A walking robot 36 cm tall tilts its legs sideways and swings them forward at both hip and ankle. At each of these four places two servos sit one above the other, shafts at right angles and 43.5 mm apart. Design the piece that couples them.

Each servo presents two 20 mm discs with outer faces 51 mm apart, centred on the line that joins the two shafts. Each disc has four holes for 2 mm screws on a 14 mm circle. One disc of each pair drives; the other turns freely. With the leg straight, a servo and its cable outlet reach at most 13 mm from its shaft towards the other.

A 6.5 mm cable bundle has to be tied on, 14 mm from a shaft, with a tie 2 mm wide.

Loads are 0.55 N m sustained and 1.67 N m when a joint is blocked, about either shaft. The yearly need is 4,000, and one shape should fit all four places.

A single cross-shaped blank does it: two opposite arms fold up to one servo, the other two fold down to the other. That avoids two forks bolted back to back, and their screws.

The torque enters through one cheek and twists its arm. At 22 mm wide and 1.5 mm thick that is 3 × 1,670 / (22 × 1.5²) = 101 MPa in shear at stall. Aluminium 5052-H32 yields near 110 in shear, so it holds narrowly; 1 mm sheet would not. Fillets of 12 mm radius between the arms widen them almost from the bend inward, so the narrow part is short.

The web lies midway between the shafts. Its faces are 21 mm from each, which leaves 8 mm beyond the cable outlets.

Every cheek has two 2.6 mm holes for the tie, 14 mm along the cheek from the disc's centre, so the piece can be fitted any way round. It is laser cut and bent four times.

The model, in build123d:

```python
"""Crossed fork. Hip and ankle: one blank, two cheeks folded up and two down."""

import math
from build123d import *

SHEET = 1.0
FORK_SHEET = SIDE_SHEET = SOLE_SHEET = 1.5  # they bear a stalled servo or a knock
FORK_BEND = 2 * FORK_SHEET
SCREW_HOLE = 2.4
DISC_FACE = 25.5
DISC_HOLES = 7
DISC_BORE = 8
DISC_MOUNTS = [(DISC_HOLES, 0), (0, DISC_HOLES), (-DISC_HOLES, 0), (0, -DISC_HOLES)]
FORK_WIDTH = 22
FORK_OUT = DISC_FACE + FORK_SHEET
CROSS = 43.5  # roll axis to pitch axis
CROSS_FILLET = 12
TIE_HOLES, TIE_HOLE_D = (6.5, 14), 2.6


def fold(sheet, at, way, width, angle=90, thickness=SHEET):
    """Adds a bend at the edge of a sheet, toward its +z. Gives the plane of the flange: x along the bend, y away from it."""
    edge = Plane(sheet.from_local_coords((*at, 0)), x_dir=sheet.x_dir * way[1] - sheet.y_dir * way[0], z_dir=sheet.z_dir)
    axis = Axis(edge.from_local_coords((0, 0, 2 * thickness if angle > 0 else -thickness)), edge.x_dir * math.copysign(1, angle))
    corners = [(-width / 2, 0, 0), (width / 2, 0, 0), (width / 2, 0, thickness), (-width / 2, 0, thickness)]
    revolve(Face(Wire.make_polygon([edge.from_local_coords(c) for c in corners])), axis, abs(angle))
    origin = Vertex(edge.origin).rotate(axis, abs(angle)).center()
    return Plane(origin, x_dir=edge.x_dir, z_dir=edge.z_dir.rotate(Axis((0, 0, 0), axis.direction), abs(angle)))


def holes(points, d=SCREW_HOLE):
    with Locations(*points):
        Circle(d / 2, mode=Mode.SUBTRACT)


def disc_seat(y):
    """Centre hole and four screw holes for a servo disc."""
    holes([(0, y)], DISC_BORE)
    holes([(u, y + v) for u, v in DISC_MOUNTS])


def cheek(length, width=FORK_WIDTH):
    """A round-ended cheek with a disc seat."""
    with Locations((0, length / 2)):
        Rectangle(width, length)
    with Locations((0, length)):
        Circle(width / 2)
    disc_seat(length)


FORK_FLAT = FORK_OUT - FORK_BEND
CROSS_WEB = Plane.XY.offset(-FORK_SHEET / 2)

web, length = CROSS_WEB, CROSS / 2 - 1.5 * FORK_SHEET
with BuildPart() as cross:
    with BuildSketch(web) as blank:
        Rectangle(FORK_WIDTH, 2 * FORK_FLAT)
        Rectangle(2 * FORK_FLAT, FORK_WIDTH)
        fillet([v for v in blank.vertices() if max(abs(v.X), abs(v.Y)) < FORK_WIDTH / 2 + 1], CROSS_FILLET)
    extrude(amount=FORK_SHEET)
    for u, v, angle in ((0, 1, 90), (0, -1, 90), (1, 0, -90), (-1, 0, -90)):
        with BuildSketch(fold(web, (u * FORK_FLAT, v * FORK_FLAT), (u, v), FORK_WIDTH, angle, FORK_SHEET)):
            cheek(length)
            holes([(side * TIE_HOLES[0], length - TIE_HOLES[1]) for side in (1, -1)], TIE_HOLE_D)
        extrude(amount=FORK_SHEET)

result = cross.part
```
